- Job: rock between two seats in a pool cleaner and shut two water passages in turn, 24 to 30 closures a second. The flow alone moves it.
- Datum is the pivot pin: 4 mm diameter, 40 mm long, crosswise. A fixed lug, 8 mm wide and 5.5 mm in radius, holds it at mid-width.
- The seats form a V, 22° to each side of the middle plane, with an apex of 4.5 mm radius round the pin.
- Each seat has a port about 32 mm wide, from 6 to 34 mm from the pin, measured along the middle plane, then a land to 36.5 mm.
- Side walls: 40.7 mm apart at the pin, 41.7 mm at 48 mm from it. The inlet is 46 mm deep and clear to 58 mm from the pin.
- The passages behind are 560 and 650 mm²; the open side must stay narrower than either.
- 0.4 bar presses it on a port with about 40 N. Chlorinated water with grit.
- 50,000 a year.

The open side has to be the narrowest place in the flow, so I start from the swing. A wedge of 14.5° to each side in the 22° V swings 15°. At the port's far edge, some 38 mm along the seat, that opens 38 × sin 15° = 9.8 mm, or about 400 mm², well under 560.

TPU takes the hammering and grit, and it moulds in one shot. The wedge is 39 mm wide, which leaves 0.9 to 1.4 mm at each side wall. Its faces run 48 mm, some 7 mm past the land, and the base is slightly peaked.

The nose should bear in the V, and the pin should only keep the wedge in. The pin's hole is therefore a slot, 4.4 mm wide with 1.5 mm of travel, so the nose can bed in as it wears. An 8.8 mm gap clears the lug's sides. With a flat floor 6.1 mm from the pin, only 0.6 mm behind the lug, the wedge would land on the lug after 0.6 mm of the 1.5 mm, and the nose would no longer bear. The floor therefore has a hollow, 8.7 mm wide and of 6.1 mm radius, centred 1.5 mm behind the pin, which puts it 7.6 mm from the pin at the middle plane. A flat floor at 7.6 mm won't do: it would uncover the port's near edge. Toward the faces the floor stays at 6.1 mm, so they still cover that edge. Within 7 mm of mid-width the side pockets start 10 mm from the pin, which keeps 2.4 mm of wall behind the hollow. Further out they start at 8.5 mm, or the whole block between the pin's hole and the pockets would grow from 4.8 to 6.3 mm. Both sides are cored down to a 3.6 mm web, with face walls of 3.6 to 3.9 mm. The base, up to 5.3 mm, and the block behind the pin's hole, 4.8 mm, and 6.3 mm in a strip 2.6 mm wide at each side of the lug's gap, are thicker: they cool last and may sink a little. In the base that does no harm, as it seals nothing. Behind the pin the faces shut the port's near edge, so the first mouldings must be checked for sinks there.

CAD program (CadQuery, mm):

```python
"""Flapper. The drive's one moving part: a wedge with a peaked base, cored from both sides down to a web"""

import math
import cadquery as cq

nose_r, nose_play, nose_l = 4.5, 0.1, 4  # the nose bears in the V on both sides of the lug
pin_d = 4
pin_wear = 1.5
wedge_angle = 14.5
wedge_l, wedge_peak, wedge_w, wedge_wall = 48, 53, 39, 3.6
lug_r, lug_w = 5.5, 8
# Where the side pockets start: from mid-width, and from the pin. Behind the lug they keep clear of the hollow in its gap
pocket_steps = (wedge_wall / 2, lug_r + 3 + pin_wear), (lug_w / 2 + 3, lug_r + 3)


def sin(a):
    return math.sin(math.radians(a))


def cos(a):
    return math.cos(math.radians(a))


def tan(a):
    return math.tan(math.radians(a))


def wedge(r, angle, length, peak=None, relief=0):
    """A wedge on XZ whose faces are tangent to a circle of radius r round the origin. It opens toward -X."""
    on_face = lambda s, r=r: (r * sin(angle) - s * cos(angle), r * cos(angle) + s * sin(angle))
    upper = [on_face(0, r - relief), *[on_face(nose_l)] * bool(relief), on_face(length), *([(-peak, 1.6)] if peak else [])]
    lower = [(x, -z) for x, z in upper[::-1]]
    return (
        cq.Workplane("XZ")
        .moveTo(*lower[-1])
        .threePointArc((r - relief, 0), upper[0])
        .polyline(upper[1:] + lower[:-1], includeCurrent=True)
        .close()
    )


def flapper_slot():
    """The room for the fixed lug that holds the pin."""
    slot = (
        cq.Workplane("YZ")
        .workplane(offset=-lug_r - 0.6)
        .rect(lug_w + 0.8, 4 * nose_r)
        .extrude(wedge_l, taper=-1)
    )
    # hollows the floor, so that the wedge stays clear of the lug as the nose wears
    hollow = (
        cq.Workplane("XZ", origin=(-pin_wear, 0, 0))
        .circle(lug_r + 0.6)
        .extrude((lug_w + 0.7) / 2, both=True)
    )
    return slot.union(hollow)


flapper = wedge(nose_r, wedge_angle, wedge_l, wedge_peak, nose_play).extrude(wedge_w / 2, both=True)

high = lambda x: nose_r - wedge_wall + x * tan(wedge_angle) - 0.3
back = wedge_l - wedge_wall - 2.5
for start, front in pocket_steps:
    outline = [
        (-front, high(front)),
        (-back, high(back)),
        (wedge_wall + 0.7 - wedge_peak, 0),
        (-back, -high(back)),
        (-front, -high(front)),
    ]
    pocket = (
        cq.Workplane("XZ")
        .workplane(offset=start)
        .placeSketch(cq.Sketch().polygon(outline + outline[:1]).vertices().fillet(1.2))
        .extrude(wedge_w / 2, taper=-1)
    )
    flapper = flapper.cut(pocket).cut(pocket.mirror("XZ"))

flapper = flapper.cut(flapper_slot())

pin_slot = (
    cq.Workplane("XZ")
    .center(-pin_wear / 2, 0)
    .slot2D(pin_wear + pin_d + 0.4, pin_d + 0.4)
    .extrude(wedge_w, both=True)
)
result = flapper.cut(pin_slot)
```
